Lifts a 90 g quadcopter, as one of the two rotors that turn anticlockwise seen from above.

- Motor shaft: 1.5 mm, knurled, standing 3.1 mm above the motor's hub, which is 4.6 mm across.
- Guard: a 53 mm bore round the same axis.
- Duty: 22.5 g of thrust in hover near 19,000 rpm; 41 g at 26,000 rpm with 2.9 mN·m on the shaft.
- It will strike furniture now and then.
- Owners change it at home by hand, without tools, and it must not come off in flight.
- 200,000 a year, plus spares.

Three blades reach 25 mm radius and leave 1.5 mm to the guard. The material is nylon, PA6, injection moulded: it flows into thin blades and is tough when they strike something.

The blade angle falls from 30° near the hub to about 17° at the tip, because the tip moves fastest. Seen from above, a blade is widest, about 9.9 mm, at 13 mm radius. It is about 1.1 mm thick at the hub and 0.9 mm near the tip.

At 26,000 rpm a blade of about 0.15 g pulls with 0.00015 × 2,723² × 0.014 = 16 N. Over roughly 5 mm² of root that is about 3 MPa, far below nylon's strength.

The bore is 1.48 mm, a press of 0.02 mm on the knurl. I expect about 35 N to push it on or pull it off, to be tested. The 8.4 mm hub gives fingers a hold. It is cored out from below, which leaves walls of about 1.1 mm and no thick lump to sink.

Without a mark, nothing tells this propeller from the clockwise one, which fits the same shaft. An owner who mixes them up gets a rotor that pushes its corner down, and the quadcopter flips at take-off. So the hub's top has a letter A, 2 mm high and raised 0.2 mm, in line with each blade; three of them keep the rotor balanced. I ask the clockwise propeller's designer for a B of the same size in each A's place, since that part is this one mirrored, and a mirrored A is still an A. The owner's leaflet must show A at the front right and rear left, and B at the front left and rear right. The letters don't keep a wrong propeller off the shaft if the owner overlooks them.

CAD program (CadQuery, mm):

```python
"""Propeller CCW."""

import math
import cadquery as cq

SHAFT_D = 1.5
HUB_D = 8.4
HUB_H = 3.7
PROP_R = 25
BLADE = [(3, 3, 30, 1.3), (7, 4.6, 28, 1.15), (11.5, 5.8, 25, 1.0), (16, 5.6, 22, 0.95), (21, 4.8, 19, 0.9), (26, 3.9, 16, 0.9)]
BLADE_LEAD = [(3.2, 1.9), (7, 3.3), (11.5, 4.4), (18, 4.1), (24.8, 2.7)]
BLADE_TRAIL = [(3.2, -1.9), (7, -3.9), (11.5, -5.3), (18, -4.5), (24.8, -2.7)]
BLADE_Z, BLADE_CAMBER, TIP_R = 1.65, 0.02, 1.6
PROP_GRIP = 0.02  # press on the shaft's knurled end: about 35 N, on or off by hand
MARK_R, MARK_H = 2.35, 0.2  # the letters A on the hub, which tell it from the clockwise propeller: radius of their middle, height


def turned(profile):
    """The solid of a profile of (radius, height) points about z."""
    return cq.Workplane("XZ").polyline(profile).close().revolve(360, (0, 0), (0, 1))


def blade_sheet():
    """The twisted, cambered sheet that a blade is cut from."""
    sections = []
    for r, half, angle, t in BLADE:
        reach = 1.15 * half
        middle = lambda y: BLADE_Z + y * math.tan(math.radians(angle)) - BLADE_CAMBER * y * y
        arc = lambda way: [(-reach, middle(-reach) + way * t / 8), (0, BLADE_Z + BLADE_CAMBER * reach ** 2 + way * t * 7 / 8), (reach, middle(reach) + way * t / 8)]
        top, under = arc(1), arc(-1)
        section = (
            cq.Workplane("YZ", origin=(r, 0, 0))
            .bezier(top)
            .lineTo(*under[-1])
            .bezier(under[::-1])
            .close()
        )
        sections.append(section.val())
    return cq.Workplane(obj=cq.Solid.makeLoft(sections))


def rounded_side(points, way):
    """One long edge of the blade's outline, the arc of TIP_R at its end, and the point where that arc meets the tip."""
    side = cq.Edge.makeSpline([cq.Vector(*p) for p in points])
    end_x, end_y = points[-1]
    sagitta = PROP_R - end_x
    tip_radius = (end_y ** 2 + sagitta ** 2) / (2 * sagitta)
    tip_center = cq.Vector(PROP_R - tip_radius, 0)

    def arc_center(s):
        tangent = side.tangentAt(s)
        return side.positionAt(s) + cq.Vector(tangent.y, -tangent.x).normalized() * (way * TIP_R)

    # the arc's centre lies TIP_R inside both the long edge and the tip
    low, high = 0.5, 1.0
    for _ in range(50):
        s = (low + high) / 2
        if (arc_center(s) - tip_center).Length < tip_radius - TIP_R:
            low = s
        else:
            high = s
    center, start = arc_center(s), side.positionAt(s)
    end = tip_center + (center - tip_center).normalized() * tip_radius
    middle = center + ((start - center) + (end - center)).normalized() * TIP_R
    return side.trim(side.paramAt(0), side.paramAt(s)), cq.Edge.makeThreePointArc(start, middle, end), end


def make_propeller_ccw():
    lead, lead_round, lead_end = rounded_side(BLADE_LEAD, 1)
    trail, trail_round, trail_end = rounded_side(BLADE_TRAIL, -1)
    tip = cq.Edge.makeThreePointArc(trail_end, cq.Vector(PROP_R, 0), lead_end)
    root = cq.Edge.makeLine(cq.Vector(*BLADE_LEAD[0]), cq.Vector(*BLADE_TRAIL[0]))
    outline = cq.Wire.assembleEdges([trail, trail_round, tip, lead_round, lead, root])
    blade = (
        cq.Workplane(obj=cq.Solid.extrudeLinear(outline, [], cq.Vector(0, 0, 12)))
        .translate((0, 0, -5))
        .intersect(blade_sheet())
    )

    part = turned([(0, 0), (HUB_D / 2 - 0.03, 0), (HUB_D / 2, BLADE_Z), (HUB_D / 2 - 0.03, HUB_H - 0.2), (HUB_D / 2 - 0.25, HUB_H), (0, HUB_H)]).rotate((0, 0, 0), (0, 0, 1), 60)
    for angle in (0, 120, 240):
        part = part.union(blade.rotate((0, 0, 0), (0, 0, 1), angle))
    part = part.cut(turned([(1.8, 0), (HUB_D / 2 - 1.1, 0), (HUB_D / 2 - 1.15, HUB_H - 1.2), (1.85, HUB_H - 1.2)]))  # cored out from below
    bore = (SHAFT_D - PROP_GRIP) / 2
    part = part.cut(turned([(0, 0), (bore + 0.3, 0), (bore, 0.3), (bore, HUB_H), (0, HUB_H)]))

    # a letter A in line with each blade, its top outward; three keep the balance
    letter = (
        cq.Workplane("XY", origin=(MARK_R, 0, HUB_H))
        .polyline([(-1, -1), (1, -0.2), (1, 0.2), (-1, 1), (-1, 0.6), (-0.55, 0.42), (-0.55, -0.42), (-1, -0.6)])
        .close()
        .polyline([(-0.2, -0.28), (0.5, 0), (-0.2, 0.28)])
        .close()
        .extrude(MARK_H)
    )
    for angle in (0, 120, 240):
        part = part.union(letter.rotate((0, 0, 0), (0, 0, 1), angle))
    return part


result = make_propeller_ccw()
```
